Closes the front of a control box in a moulding shop, where oil mist and plastic dust must stay out.

- Datum: the middle of the box's front, x across, z up.
- The front measures 450 x 300, with an opening of 402 x 252 inside a flat rim.
- The rim has M4 threads at x = ±70 and ±212 on z = ±137, and at x = ±212 on z = 0.
- A 3 mm foam seal lies on the rim, out to 440 x 290, and has to be squeezed to about 2 mm.
- An emergency stop button for a 22 mm hole sits at x = -70, z = 0.
- An earth lead from inside ends on an M4 stud at x = 120, z = -75.
- An electrician removes the lid for service. 200 a year.

Foam seals only where it is pressed, so the lid must stay flat between its screws. The ten screw places are at most 142 mm apart, and 2 mm DC01 sheet spans that without bent edges. A flat lid needs only the laser.

At 440 x 290 it covers the whole seal and stays 5 mm inside the box's outline. Its corners are R4. The screw holes are 5 mm, which gives each M4 a millimetre of play over a pattern 424 mm wide.

The stop button gets a 22.5 mm hole. A 4 mm hole takes a pressed earth stud, because paint and foam would otherwise insulate the lid from the box.

The part in CadQuery (millimetres):

```python
"""Box lid. The origin is the middle of the box's back, 150 behind the front; y points out of the box, so x runs to the left as one faces the lid."""

import cadquery as cq

TRAY_T = 2
BOX_L, BOX_D, BOX_H = 450, 150, 300
LID_INSET = 5
SEAL_GAP = 2

LID_Y = BOX_D + SEAL_GAP
# Hole centres, in x and z.
EARTH_AT = (120, -75)
BUTTON_AT = (-70, 0)
LID_HOLES = [(x, z) for x in (-212, -70, 70, 212) for z in (-137, 137)] + [(-212, 0), (212, 0)]

result = (
    cq.Workplane("XZ", origin=(0, LID_Y, 0))
    .rect(BOX_L - 2 * LID_INSET, BOX_H - 2 * LID_INSET)
    .extrude(-TRAY_T)
    .edges("|Y")
    .fillet(4)
    .pushPoints(LID_HOLES)
    .hole(5)
    .pushPoints([BUTTON_AT])
    .hole(22.5)
    .pushPoints([EARTH_AT])
    .hole(4)
)
```
